Wrist ring of a robot hand, between the arm and the hand's frame. Heights are from the wrist face, toward the hand.

- Arm: hollow spigot, 32 mm diameter, 8 mm long, which must seat fully. Four radial M3 screws on the diagonals, at height 3.2. Outside diameter of the joint: 38 mm.
- Frame: stands at height 11 on two feet, with M2.5 threads at x ±10, y −8 and 1.4.
- Electrical plug: on the centre line, M10 × 0.75 body, put in from the hand's side, with its hexagon bearing at height 11.
- Palm cover: lower edge at height 7.8, 40 mm across, with a 36.1 mm opening. It lifts off toward the hand.
- Load: 100 N sideways, 152 mm above the wrist face.
- Dry indoor use; 300 needed a year.

Nearly every surface is round about one axis, so this is a turned part with a few drilled holes. 6061 machines well and anodises cleanly.

The 32 mm bore is 8 mm deep and leaves a 3 mm floor, which carries the frame and the plug's thread. The arm's spigot must reach that floor, so the four frame screws are countersunk from below. Their 5.6 mm cones go 1.45 mm deep, about half the floor.

Around the bore stands a 3 mm wall, which gives the M3 screws six turns of thread. A collar 40 mm across, from 6.5 to 7.8 mm, meets the palm cover's lower edge flush. Above it a 35.5 mm spigot locates the cover with 0.3 mm all round. It is only 3.2 mm high, so the cover comes off after a short lift. The wrist face's two edges and the spigot's top edge have 0.5 mm chamfers to ease assembly.

The model, in build123d:

```python
"""Wrist flange."""

import math
from build123d import *

CLEARANCE_HOLE = {1.6: 1.8, 2: 2.2, 2.5: 2.7}
WRIST_D, COLLAR_D, COLLAR_FROM, COLLAR_TO = 38, 40, 6.5, 7.8
WRIST_BORE, WRIST_BORE_DEPTH, SPIGOT_D, FLANGE_H = 32, 8, 35.5, 11      # bore H7 for the arm's spigot
WRIST_SCREW, WRIST_SCREW_Z = 3, 3.2     # four radial M3 holes on the diagonals
SOCKET_THREAD = 10
COUNTERSINK = 5.6                       # ISO 10642 M2.5, so that the arm's spigot reaches the floor
FOOT_SCREWS = tuple((x, y) for x in (-10, 10) for y in (-8, 1.4))


def polar(radius, angle):
    return radius * math.cos(math.radians(angle)), radius * math.sin(math.radians(angle))


def contour(plane, circles):
    """A face inside a belt that runs anticlockwise round circles (u, v, r); r < 0 is a hollow, no r a sharp corner."""
    circles = [(Vector(c[0], c[1]), c[2] if len(c) > 2 else 0) for c in circles]
    runs = []
    for (a, ra), (b, rb) in zip(circles, circles[1:] + circles[:1]):
        way = (b - a).normalized().rotate(Axis.Z, -math.degrees(math.asin((rb - ra) / (b - a).length)))
        out = Vector(way.Y, -way.X)
        runs.append((a + out * ra, b + out * rb, way))
    with BuildSketch(plane) as sketch:
        with BuildLine():
            for (start, end, way), (following, _, _) in zip(runs, runs[1:] + runs[:1]):
                Line(start, end)
                if (following - end).length > 1e-6:
                    TangentArc(end, following, tangent=way)
        make_face()
    return sketch.sketch


def outline(plane, corners):
    """A face inside corners (u, v), each rounded if it has a radius as its third number."""
    points = [Vector(c[0], c[1]) for c in corners]
    if sum(p.cross(q).Z for p, q in zip(points, points[1:] + points[:1])) < 0:
        return outline(plane, corners[::-1])
    circles = []
    for k, corner in enumerate(corners):
        radius = corner[2] if len(corner) > 2 else 0
        back, on = (points[k - 1] - points[k]).normalized(), (points[(k + 1) % len(points)] - points[k]).normalized()
        centre = points[k] + (back + on) * (radius / abs(back.cross(on).Z)) if radius else points[k]
        circles.append((centre.X, centre.Y, math.copysign(radius, on.cross(back).Z)))
    return contour(plane, circles)


def disc(plane, diameter, *places):
    with BuildSketch(plane) as sketch:
        with Locations(*(places or [(0, 0)])):
            Circle(diameter / 2)
    return sketch.sketch


def front(y=0):
    """The plane across y, with u = x and v = z; it faces -y."""
    return Plane.XZ.offset(-y)


FLANGE_PROFILE = ((WRIST_BORE / 2, WRIST_BORE_DEPTH), (WRIST_BORE / 2, 0.5), (WRIST_BORE / 2 + 0.5, 0), (WRIST_D / 2 - 0.5, 0), (WRIST_D / 2, 0.5), (WRIST_D / 2, COLLAR_FROM),
                  (COLLAR_D / 2, COLLAR_FROM), (COLLAR_D / 2, COLLAR_TO), (SPIGOT_D / 2, COLLAR_TO), (SPIGOT_D / 2, FLANGE_H - 0.5), (SPIGOT_D / 2 - 0.5, FLANGE_H),
                  (SOCKET_THREAD / 2, FLANGE_H), (SOCKET_THREAD / 2, WRIST_BORE_DEPTH))

with BuildPart() as flange:
    revolve(outline(front(), FLANGE_PROFILE), Axis.Z)
    for angle in (45, 135):
        extrude(disc(Plane((0, 0, WRIST_SCREW_Z), z_dir=(*polar(1, angle), 0)), WRIST_SCREW), WRIST_D, both=True, mode=Mode.SUBTRACT)
    with Locations(*(Pos(x, y, WRIST_BORE_DEPTH) * Rot(180, 0, 0) for x, y in FOOT_SCREWS)):
        CounterSinkHole(CLEARANCE_HOLE[2.5] / 2, COUNTERSINK / 2, FLANGE_H, 90)

result = flange.part
```
